The last axis of a welding robot turns in a hollow reducer. This part joins the reducer's fixed case to the wrist housing and shields it. Datum: the housing's front face, on the axis.

- Housing: four M5 threads at x = ±32, y = −26 and 36; 4 mm pins at (±34, 6); a gear room of 53 mm diameter opens in the face
- Reducer: case 110 mm across and 14 mm thick, its back at z = 10; eight 4.5 mm holes on a 100 mm circle, screwed from the front; the back of the case is flat outside a diameter of 44 mm; inside that its input reaches back into the gear room, and the gear on it, 50 mm across, goes in through the ring
- Turning tool flange: 104 mm across, starts at z = 30

The axis gives 50 Nm at peak, and bending reaches 74 Nm. The gear room needs a way in for grease. Spatter and fume outside. We make 300 a year.

One ring with a floor is to do both jobs: the floor joins, the rim shields. The rim alone shields only from the side; against spatter from the front it needs a collar on the tool flange.

It is turned from 6061-T6 tube, since it rides at the end of the arm and nearly every face is round. The floor is 10 mm thick, as the reducer's position asks. A seat of 110 mm, 4 mm deep, centres the case, and eight M4 threads go through the floor.

The case covers the four M5 screws to the housing, so their heads are sunk 5.5 mm and lie below its back. At about 9 kN each, two at a radius of 41 mm and two at 48, they hold 2 × 9,000 × 0.15 × (0.041 + 0.048) = 240 Nm by friction, against 50 Nm.

Above the seat the bore opens to 118 mm, which leaves a rim 9 mm thick. The ring is 28 mm high and ends 2 mm short of the tool flange. But the flange, at 104 mm, is smaller than that bore, and leaves a gap 7 mm wide all round through which spatter flies in from the front. The rim can't close in over that gap, since the 110 mm case goes in through it. So the flange's designer is asked for a collar flush with the flange's back, 130 mm across and 2 mm thick: it covers the rim by 6 mm, and only the 2 mm gap at the side stays open. A radial way through the floor, closed by an M5 screw, leads grease to the gear room. A drilled dot marks the zero.

The model, in build123d:

```python
"""Wrist ring."""

from math import hypot
from build123d import *

TO_X = Rot(0, 90, 0)
FROM_X = Rot(0, -90, 0)
FLIP = Rot(180, 0, 0)
DOWN = (Align.CENTER, Align.CENTER, Align.MAX)
PITCH = {2: 0.4, 3: 0.5, 4: 0.7, 5: 0.8, 6: 1, 8: 1.25, 10: 1.5, 12: 1.75, 16: 2}
TAP_DRILL = {3: 2.5, 4: 3.3, 5: 4.2, 6: 5, 8: 6.8, 10: 8.5, 12: 10.2, 16: 14}
CLEARANCE = {2: 2.4, 3: 3.4, 4: 4.5, 5: 5.5, 6: 6.6, 8: 9, 10: 11, 12: 13.5, 16: 17.5}
COUNTERBORE = {2: 4.4, 3: 6.5, 4: 8, 5: 10, 6: 11, 8: 15, 10: 18, 12: 20, 16: 33}
LEAD = 0.5  # lead-in chamfer
ZERO_MARK = (3, 1)  # a drilled dot on each side of a joint; the two face each other at its zero


def circle_of(d, count, start=0):
    """Places on a bolt circle."""
    return [Rot(0, 0, start + 360 * k / count) * Pos(d / 2, 0) for k in range(count)]


def on(frame, places, z=0):
    """A pattern laid on a frame, at height z."""
    return [frame * Pos(0, 0, z) * p for p in places]


def drill(places, d, depth):
    with Locations(*places):
        Cylinder(d / 2, depth, align=DOWN, mode=Mode.SUBTRACT)


def tap(places, size, depth, through=False):
    """A thread, plain at its major diameter; a blind one has three pitches of drilled hole below it."""
    drill(places, size, depth)
    if not through:
        drill(places, TAP_DRILL[size], depth + 3 * PITCH[size])


def zero_mark(*places):
    d, depth = ZERO_MARK
    drill([p * Pos(0, 0, 1) for p in places], d, depth + 1)


def screw_holes(places, size, grip, sunk=0):
    """Clearance holes under the heads, and counterbores above them."""
    drill(places, CLEARANCE[size], grip)
    if sunk:
        drill([p * FLIP for p in places], COUNTERBORE[size], sunk)


def chamfered(points):
    """The corners of an outline; a third number is the chamfer of that corner."""
    out = []
    for before, p, after in zip([points[-1], *points], points, [*points[1:], points[0]]):
        for q in (before, after) if len(p) > 2 else ():
            f = p[2] / hypot(q[0] - p[0], q[1] - p[1])
            out.append((p[0] + f * (q[0] - p[0]), p[1] + f * (q[1] - p[1])))
        out += [p] if len(p) == 2 else []
    return out


def turn(profile, frame=Location(), mode=Mode.ADD):
    """Revolves a profile of (radius, height) about the frame's z axis."""
    section = frame * (Plane.XZ * Face(Wire.make_polygon(chamfered(profile))))
    revolve(section, Axis(frame.position, Plane(frame).z_dir), mode=mode)


class Sizes(dict):
    """A row of a catalogue."""

    __getattr__ = dict.__getitem__

    def __hash__(self):
        return id(self)


TWIST_ROOM = 53
WRIST_RING_R, WRIST_RING_H, WRIST_RING_FLOOR = 68, 28, 10
WRIST_RING_BOLTS = [Pos(x, y) for x in (-32, 32) for y in (-26, 36)]
WRIST_RING_DOWELS, WRIST_GREASE = [Pos(-34, 6), Pos(34, 6)], Rot(0, 0, -100) * Pos(WRIST_RING_R, 0, WRIST_RING_FLOOR / 2) * TO_X
TWIST_UNIT = Sizes(ratio=30, case=110, case_h=14, output=84, height=22, bore=26, tube=33, flange=44, pilot=29, back=-12, nose=3,
                   case_bolts=circle_of(100, 8, 22.5), out_bolts=circle_of(72, 8, 22.5), in_bolts=circle_of(37, 4), screws=(4, 4, 3), grams=(470, 600, 36, 110))
TOOL_D = 104
J6_MARKS = Pos(-WRIST_RING_R, 0, WRIST_RING_H - 5) * FROM_X, Pos(-TOOL_D / 2, 0, 3) * FROM_X  # on wrist ring and tool flange

u, r, h, floor = TWIST_UNIT, WRIST_RING_R, WRIST_RING_H, WRIST_RING_FLOOR
with BuildPart() as p:
    turn([(TWIST_ROOM / 2, 0), (r, 0, 1), (r, h, 1), (u.case / 2 + 4, h, LEAD), (u.case / 2 + 4, floor + 4), (u.case / 2, floor + 4, LEAD), (u.case / 2, floor), (TWIST_ROOM / 2, floor)])
    screw_holes(on(Location(), WRIST_RING_BOLTS, floor - 5.5), 5, floor - 5.5, 5.5)
    tap(on(Location(), u.case_bolts, floor), 4, floor, through=True)
    drill(on(Location(), WRIST_RING_DOWELS, floor), 4, floor)
    tap([WRIST_GREASE], 5, 9, through=True)  # the grease way to the spur pair
    drill([WRIST_GREASE], TAP_DRILL[5], r - TWIST_ROOM / 2 + 1)
    zero_mark(J6_MARKS[0])

result = p.part
```
